Design the joint between a drone's leg and its skid, both round tubes of 25 mm outside diameter. The leg is then powder-coated, the skid anodised. The leg meets the skid at a right angle, with its end face 14 mm from the skid's axis, and the skid runs on past the joint to both sides. Each tube has a 5.5 mm cross hole, square to both tubes: the skid's on the leg's axis, the leg's 27 mm from the skid's axis. The leg presses down with 576 N when the loaded craft stands, with shocks on landing, and must not pull out when the craft lifts off. The skid's axis is 22 mm above the floor, and a rubber pad has to fit underneath. Mud, pesticide and hose water are normal. With four in each craft, the year's need is 240.

Bolted rather than welded, a bent skid can be changed in the field. I mill the tee from 6061 aluminium and bore it in two directions, first along the skid, then along the leg.

Both bores are 25.1 mm, a sliding fit on bare or anodised tube. The skid's runs right through a body 50 mm long and 33 mm across, with walls of about 4 mm. The leg's is 24 mm deep in an upright 32 mm across that ends 38 mm above the skid's axis. Powder coat, some 0.06 to 0.1 mm thick, would bring the leg to at least 25.12 mm and keep it out, so the leg's lowest 24 mm must be masked before coating.

The leg stands on a floor only 1.45 mm thick over the skid. That is enough, because the skid tube lies directly beneath and takes the push. The M5 bolts through both tubes only keep them from turning and pulling out.

The underside is round, at 16.5 mm radius. It leaves 5.5 mm above the floor for the pad, which can cradle it. The upper half of the body is square-sided, which gives the upper half of the skid's bolt head and nut a flat seat.

The model, in FreeCAD:

```python
"""Skid tee."""

import FreeCAD as App
import Part
from FreeCAD import Vector

CLEAR = {3: 3.4, 4: 4.5, 5: 5.5, 6: 6.6, 8: 9}
LEG_D = 25
TEE_D = 33
TEE_L = 50
TEE_H = 38
TEE_SEAT = 14
TEE_BOLT_Z = 27
TUBE_PLAY = 0.1

r = TEE_D / 2
y = -TEE_L / 2
arc = Part.Arc(Vector(-r, y, 0), Vector(0, y, -r), Vector(r, y, 0)).toShape()
sides = Part.makePolygon([
    Vector(r, y, 0),
    Vector(r, y, r),
    Vector(-r, y, r),
    Vector(-r, y, 0),
])
profile = Part.Face(Part.Wire([arc] + sides.Edges))
tee = profile.extrude(Vector(0, TEE_L, 0))
tee = tee.fuse(Part.makeCylinder(TEE_D / 2 - 0.5, TEE_H)).removeSplitter()

bore_r = (LEG_D + TUBE_PLAY) / 2
holes = [
    Part.makeCylinder(bore_r, TEE_L + 2, Vector(0, y - 1, 0), Vector(0, 1, 0)),
    Part.makeCylinder(bore_r, TEE_H - TEE_SEAT + 1, Vector(0, 0, TEE_SEAT)),
]
for z in (0, TEE_BOLT_Z):
    holes.append(Part.makeCylinder(CLEAR[5] / 2, TEE_D + 2, Vector(-r - 1, 0, z), Vector(1, 0, 0)))
for hole in holes:
    tee = tee.cut(hole)

result = tee.removeSplitter()
Part.show(result)
```
